- Closes the rear of a small 24 V drive, holds its connectors and joins them to earth.
- Datum: centre of the flat seat on the drive, z outward; millimetres.
- Seat available: 61 × 43.7; height up to 15.
- Three M12 connectors at (12.3, 10.5), (−12.3, 10.5), (−12.3, −10.5), fitted from inside: M16 × 1.5 thread with a flat 7.3 from its axis toward +y, 18 mm flange at z 10.5, 14 × 1.3 O-ring on a 14 mm neck, lock nut 20 over corners outside at z 13.5.
- Circuit board inside at z 7.5, M2.5 screws at (22.8, 3.5), (−22.8, 0).
- M2.5 threads in the drive at (±25.5, ±17.5).
- Earth tab outside at (12.3, −14), M4 screw with a sealing patch.
- Load: tightening torque of cable plugs.
- Dust and splashes, IP54; liquid sealant on the seat. 3,000 a year.

A shallow box with bosses and three shaped holes is a natural die casting at 3,000 a year. A380 is light and conducts, so the cap itself is the earth path. It measures 59.1 × 43.6 mm at the seat and is 13.5 mm high, with side walls of 1.7 to 2 mm, and 3 mm at the ports.

Each port is D-shaped, 16.1 mm with its flat 7.35 mm from the axis, so it sets the connector's angle and takes the plug's torque. Behind the D, a 16.2 mm recess squeezes the O-ring: the gap is 1.1 mm for a 1.3 mm cord, or 15%. The 21 mm spacing leaves 1 mm between the lock nuts' corners.

Port seats, board bosses and the seam are milled from inside. Outside, only the screw seats and a pad raised 0.4 mm for the earth tab are machined. These faces are masked when the cap is powder-coated, so metal touches metal; at the seam, where the sealant can insulate, the corner screws carry the earth path into the drive. The four corner screws sit in counterbores on 2.4 mm deep seats.

CAD program (build123d, mm):

```python
"""Connector cap."""

from functools import cache
from math import radians, tan
from build123d import *

WALL = 2.4
STOCK = 0.6  # on the seam faces
SEAT_STOCK = 0.4  # on the diameter in the port bores
ALU_OUT = 1.3
ALU_IN = 3
CORE_DRAFT = 2.2
ROOT_R, ROOM_R = 0.8, 1.8  # default at the roots of bosses, upright corners
LEAD_IN = 0.3
M25_CLEAR = 2.9
PITCH = {2.5: 0.45, 3: 0.5, 4: 0.7, 6: 1}
CAP_L = 58.5
CAP_W = 43
CAP_H = 13.5
CAP_R = 3
CAP_WALL = 2
PORT_WALL, SPOT_STOCK = 3, 0.3
PORT_SEAT = CAP_H - PORT_WALL
CAP_FLOOR = PORT_SEAT - SPOT_STOCK
CAP_SCREW_X, CAP_SCREW_Y, CAP_CBORE = 25.5, 17.5, 5.8
CAP_SCREW_SEAT, CAP_SCREW_SEAT_D, PORT_SEAT_D, EARTH_PAD_D, EARTH_PAD_H = CAP_H - WALL, 5, 18.4, 7.4, 0.4
CAP_SCREWS = [(i * CAP_SCREW_X, j * CAP_SCREW_Y) for i in (-1, 1) for j in (-1, 1)]
PORT_X, PORT_Y = 12.3, 10.5
PORT_D = 16.1
PORT_FLAT = 7.35
PORT_CORNER_R = 1.5
SUPPLY_PORT, BUS_IN_PORT, BUS_OUT_PORT = PORTS = [(PORT_X, PORT_Y), (-PORT_X, PORT_Y), (-PORT_X, -PORT_Y)]
EARTH_AT, EARTH_BOSS_Z = (PORT_X, -14), 8.7
PORT_REAR = 6
ORING_BORE = 16.2
ORING_W = 1.5
BUS_BOARD_SEAT = CAP_H - PORT_REAR
BUS_BOSSES, BUS_BOSS_D, BUS_THREAD, BUS_PILOT = [(22.8, 3.5), (-22.8, 0)], 5, 4.5, 5.2  # in the cap


def panel(x0, x1, y0, y1, r=0.0):
    with BuildSketch() as plate:
        with Locations(((x0 + x1) / 2, (y0 + y1) / 2)):
            RectangleRounded(abs(x1 - x0), abs(y1 - y0), r) if r else Rectangle(abs(x1 - x0), abs(y1 - y0))
    return plate.face()


def room(section, *standing):
    """A section less what stands in it, with round corners."""
    with BuildSketch() as shape:
        add(section)
        add(standing, mode=Mode.SUBTRACT)
        offset(amount=-ROOM_R)
        offset(amount=ROOM_R + 1)
        offset(amount=-1)
    return shape.faces().sort_by(SortBy.AREA)[-1]


def drafted(face, z0, z1, angle, edge=0.0):
    """A prism that narrows from z0 to z1; edge rounds its small end."""
    solid = Solid.extrude(face, (0, 0, abs(z1 - z0)))
    if angle:
        solid = solid.draft(solid.faces().filter_by(Plane.XY, reverse=True), Plane.XY, angle)
    if edge:
        solid = solid.fillet(edge, solid.faces().sort_by(Axis.Z)[-1].edges())
    return (solid if z1 > z0 else solid.mirror(Plane.XY)).moved(Location((0, 0, z0)))


def turned(*points):
    """A solid of revolution about Z through (r, z) or (r, z, fillet)."""
    with BuildPart() as part:
        with BuildSketch(Plane.XZ) as section:
            with BuildLine():
                Polyline(*[p[:2] for p in points], close=True)
            make_face()
            for r, z, radius in (p for p in points if len(p) > 2):
                fillet(section.vertices().sort_by_distance((r, z, 0))[0], radius)
        revolve(axis=Axis.Z)
    return part.part


def at_each(points, solid, mode=Mode.ADD):
    with Locations(*points):
        add(solid, mode=mode)


def bosses(points, d, root, top, draft, radius=ROOT_R):
    """Drafted bosses, d across at the top, with a fillet at the root."""
    way = 1 if top > root else -1
    foot = d / 2 + abs(top - root) * tan(radians(draft))
    under, rim = root - way * 0.5, foot + radius + 0.1
    at_each(points, turned((0, under), (rim, under), (rim, root), (foot, root, radius), (d / 2, top), (0, top)))


def cored(points, d, mouth, floor, draft=CORE_DRAFT):
    """Tapered cast holes, d across at the mouth."""
    at_each(points, turned((0, mouth), (d / 2, mouth), (d / 2 - abs(floor - mouth) * tan(radians(draft)), floor), (0, floor)), Mode.SUBTRACT)


def hole_shape(d, mouth, floor, sink=0.0):
    way, edge = (1 if floor > mouth else -1), (sink - d) / 2
    start = [(sink / 2, mouth), (d / 2, mouth + way * edge)] if sink else [(d / 2, mouth)]
    return turned((0, mouth), *start, (d / 2, floor), (0, floor))


def holes(points, d, mouth, floor, sink=0.0):
    """Machined holes; sink is the diameter of a 90 degree countersink or lead-in."""
    at_each(points, hole_shape(d, mouth, floor, sink), Mode.SUBTRACT)


def fits(points, d, mouth, floor):
    holes(points, d, mouth, floor, round(d, 1) + 2 * LEAD_IN)


def face_off(z0=None, z1=None):
    if z0 is not None:
        split(bisect_by=Plane.XY.offset(z0), keep=Keep.TOP)
    if z1 is not None:
        split(bisect_by=Plane.XY.offset(z1), keep=Keep.BOTTOM)


def port_section(stock=0.0):
    """The D-shaped hole that clocks a connector and takes its cable's torque; the flat is toward +Y."""
    with BuildSketch() as section:
        Circle(PORT_D / 2 - stock)
        split(bisect_by=Plane.XZ.offset(stock - PORT_FLAT), keep=Keep.TOP)
        fillet(section.vertices().group_by(Axis.Y)[-1], PORT_CORNER_R)
    return section.face()


@cache
def connector_cap_casting():
    step = PORT_SEAT + ORING_W - SPOT_STOCK
    grown = (CAP_H + STOCK) * tan(radians(ALU_OUT))
    x, y = CAP_L / 2 + grown, CAP_W / 2 + grown
    with BuildPart() as casting:
        add(drafted(panel(-x, x, -y, y, CAP_R + grown), -STOCK, CAP_H, ALU_OUT, 0.4))
        x, y = x - CAP_WALL + 0.3, y - CAP_WALL + 0.3
        corners = [panel(u - 3.2 * u / abs(u), 2 * u, v - 3.2 * v / abs(v), 2 * v, 3.2) for u, v in CAP_SCREWS]
        add(drafted(room(panel(-x, x, -y, y), *corners), -STOCK, CAP_FLOOR, ALU_IN - 0.2, 0.4), mode=Mode.SUBTRACT)
        bosses([EARTH_AT], 7.4, CAP_FLOOR, EARTH_BOSS_Z, 5.5, 0.6)
        bosses([EARTH_AT], EARTH_PAD_D, CAP_H, CAP_H + EARTH_PAD_H + SPOT_STOCK, 10, 0.3)
        bosses(BUS_BOSSES, BUS_BOSS_D, CAP_FLOOR, BUS_BOARD_SEAT - SPOT_STOCK, ALU_IN, 0.4)
        cored(PORTS, ORING_BORE - SEAT_STOCK, CAP_FLOOR, step, 7)
        at_each(PORTS, drafted(port_section(SEAT_STOCK / 2), CAP_H, step, 7), Mode.SUBTRACT)
        cored(CAP_SCREWS, CAP_CBORE, CAP_H, CAP_SCREW_SEAT + SPOT_STOCK, 6)
        cored(CAP_SCREWS, M25_CLEAR - 0.3, -STOCK, 4, 4.5)
    return casting.part


with BuildPart() as cap:
    add(connector_cap_casting())
    face_off(0, CAP_H + EARTH_PAD_H)
    # inside
    holes(PORTS, PORT_SEAT_D, 0, PORT_SEAT)
    fits(PORTS, ORING_BORE, PORT_SEAT, PORT_SEAT + ORING_W)
    at_each(PORTS, drafted(port_section(), PORT_SEAT, CAP_H, 0), Mode.SUBTRACT)
    holes(BUS_BOSSES, BUS_BOSS_D + 1, BUS_BOARD_SEAT - 1, BUS_BOARD_SEAT)
    holes(BUS_BOSSES, 2.5, BUS_BOARD_SEAT, BUS_BOARD_SEAT + BUS_THREAD)
    holes(BUS_BOSSES, 2.5 - PITCH[2.5], BUS_BOARD_SEAT, BUS_BOARD_SEAT + BUS_PILOT)
    holes(CAP_SCREWS, M25_CLEAR, 0, CAP_H)
    holes([EARTH_AT], 4, 0, CAP_H + EARTH_PAD_H)
    # outside
    holes(CAP_SCREWS, CAP_SCREW_SEAT_D, CAP_H, CAP_SCREW_SEAT)

result = cap.part
```
